- Carries one corner of an 11.5 kg receiver and keeps an air space under its floor.
- Floor: steel, underside 18 mm above the shelf, with a tapped M3 collar 2.4 mm long on the foot's axis. The screw is an M3 x 8, driven from below.
- Front feet: the flat floor ends 11.3 mm ahead of the foot's axis, and the front panel's underside reaches over the rim, 15.5 mm above the shelf.
- Pad: a rubber ring, 36 mm outside, 22 mm inside and 2 mm thick, stuck underneath.
- Worst load: the whole set put down on one foot at five times its weight, 565 N.
- Seen from the front, so it should look like a solid round foot.
- Four per set, 240,000 a year.

At 240,000 a year this is a moulding, and ABS is strong enough. To look solid without thick plastic, the foot is a cup 54 mm across with a 57 mm rim, cored from above, with walls of about 2 mm.

Load runs through a 32 mm tubular neck that rises to the floor. Its wall is 1.5 mm at the top, so the neck alone would see 565 N / 144 mm² = 4 N/mm². A front foot's neck overhangs the end of the flat floor, which leaves 110 mm² to bear: 565 N / 110 mm² = 5 N/mm² on average and about 10 at the floor's edge, against some 40 that ABS stands. Six ribs, 1.4 mm thick, stiffen the base, where the pad presses on both sides of the neck.

The screw sits deep in a central well, on 3 mm of plastic. An M3 x 8 then has 5 mm left, enough to fill the collar. The outer rim stops 3 mm below the floor, so only neck and hub bear on it. At the front feet it passes 0.5 mm under the panel.

The part in CadQuery (millimetres):

```python
"""Foot."""

import cadquery as cq

FLOOR_Z = 18
M3_CLEAR = 3.6
FOOT_D = 54
FOOT_RIM_D = 57
FOOT_RIM_Z = 15
FOOT_NECK_D = 32
PAD_T = 2
DRAFT = 1

r, neck = FOOT_D / 2, FOOT_NECK_D / 2
foot = (
    cq.Workplane("XZ")
    .polyline([
        (4.2, PAD_T), (r - 0.7, PAD_T), (r - 0.2, PAD_T + 0.5), (r, FOOT_RIM_Z - 1.5), (FOOT_RIM_D / 2, FOOT_RIM_Z - 1.5), (FOOT_RIM_D / 2, FOOT_RIM_Z),
        (r - 2, FOOT_RIM_Z), (r - 2.2, PAD_T + 2), (neck + 0.25, PAD_T + 2), (neck, FLOOR_Z), (neck - 1.5, FLOOR_Z), (neck - 1.75, PAD_T + 2),
        (6.2, PAD_T + 2), (5.9, FLOOR_Z), (M3_CLEAR / 2, FLOOR_Z), (M3_CLEAR / 2, FOOT_RIM_Z), (3.9, FOOT_RIM_Z),
    ])
    .close()
    .revolve(360, (0, 0, 0), (0, 1, 0))
)

# ribs
ribs = (
    cq.Workplane("XY", origin=(0, 0, PAD_T + 2))
    .polarArray((r + 4) / 2, 0, 360, 6)
    .rect(r - 6.6, 1.4)
    .extrude(9, taper=DRAFT)
)

result = foot.union(ribs)
```
